The edge of a delivery robot's load deck needs stiffening, since boxes are often set down on it first. Design the piece that runs round under that edge.

- Deck plate above: 5 mm steel, 658 × 452 mm, corners R66, sides bowed by 14 mm and ends by 12 mm. Its underside is 305 mm above the floor.
- Ribs 35 mm deep reach it from inside: two across the deck at 165 mm either side of the middle, and two lengthwise at 59 mm either side, which reach it at the rear end only. They are cut to suit.
- Worst load: one foot of a box, 736 N, on the long edge midway between the cross ribs.
- A laser scanner looks out below, so nothing may hang lower than 265 mm above the floor.
- It takes knocks from trolleys.
- 500 a year.

Between the cross ribs the edge spans 330 mm. A 736 N foot at mid-span bends it with 61 N m. Flat bar of 35 × 3 mm on edge has a modulus of 612 mm³, so it sees 99 MPa even without the deck's help. S235 bears that with a factor of 2.4.

The 35 mm depth matches the ribs, so all lower edges end level at 270 mm, above the scanner's limit.

The piece is rolled and bent from one length of bar to the deck's outline. Cutting a closed hoop from plate would waste nearly all of it, and separate sides would need a weld at every corner. The outer face is flush with the deck's edge. The single butt seam, with a 0.6 mm gap, lies at the middle of the front end, where no rib joins.

The part in OpenSCAD (millimetres):

```openscad
// Deck rim. z = 0 is its lower edge, 270 mm above the floor; the front end is at -x.

$fn = 192;
eps = 0.01;

SIDES = [-1, 1];  // left, right; or front, rear
DECK_PLAN = [658, 452, 66, 14, 12, 0];  // length, width, corner, side_bow, end_bow, flat
RIM_H = 35;
RIM_T = 3;
RIM_GAP = 0.6;

// Centres and radii of a bowed plan's quarter: end, corner and side, each tangent to the next.
function plan_arcs(length, width, corner, side_bow, end_bow, flat) =
    let (
        side_r = pow(length / 2 - end_bow, 2) / (2 * side_bow),
        end_r = pow(width / 2 - side_bow - flat, 2) / (2 * end_bow),
        side = [0, width / 2 - side_r],
        end = [length / 2 - end_r, flat],
        apart = norm(end - side),
        way = (end - side) / apart,
        along = (pow(side_r - corner, 2) - pow(end_r - corner, 2) + pow(apart, 2)) / (2 * apart),
        across = sqrt(pow(side_r - corner, 2) - pow(along, 2))
    )
    [[end, end_r], [side + way * along - [-way.y, way.x] * across, corner], [side, side_r]];

// Points of an arc from angle a up to, but without, angle b.
function arc(centre, r, a, b, steps = $fn / 4) =
    [for (i = [0 : steps - 1]) let (t = a + (b - a) * i / steps) centre + r * [cos(t), sin(t)]];

// The deck's outline seen from above, drawn in by inset.
module plan(sizes, inset = 0) {
    arcs = plan_arcs(sizes[0], sizes[1], sizes[2], sizes[3], sizes[4], sizes[5]);
    end = arcs[0][0];
    middle = arcs[1][0];
    side = arcs[2][0];
    end_r = arcs[0][1] - inset;
    corner = arcs[1][1] - inset;
    side_r = arcs[2][1] - inset;
    b = atan2(middle.y - end.y, middle.x - end.x);
    c = atan2(middle.y - side.y, middle.x - side.x);
    half = concat(
        arc([end.x, -end.y], end_r, -b, 0),
        arc(end, end_r, 0, b),
        arc(middle, corner, b, c),
        arc(side, side_r, c, 180 - c),
        arc([-middle.x, middle.y], corner, 180 - c, 180 - b)
    );
    polygon([for (i = SIDES, p = half) i * p]);
}

linear_extrude(RIM_H)
    difference() {
        plan(DECK_PLAN);
        plan(DECK_PLAN, RIM_T);
        // butt seam in the middle of the front end
        translate([-DECK_PLAN[0] / 2 - eps, -RIM_GAP / 2])
            square([DECK_PLAN[0] / 2, RIM_GAP]);
    }
```
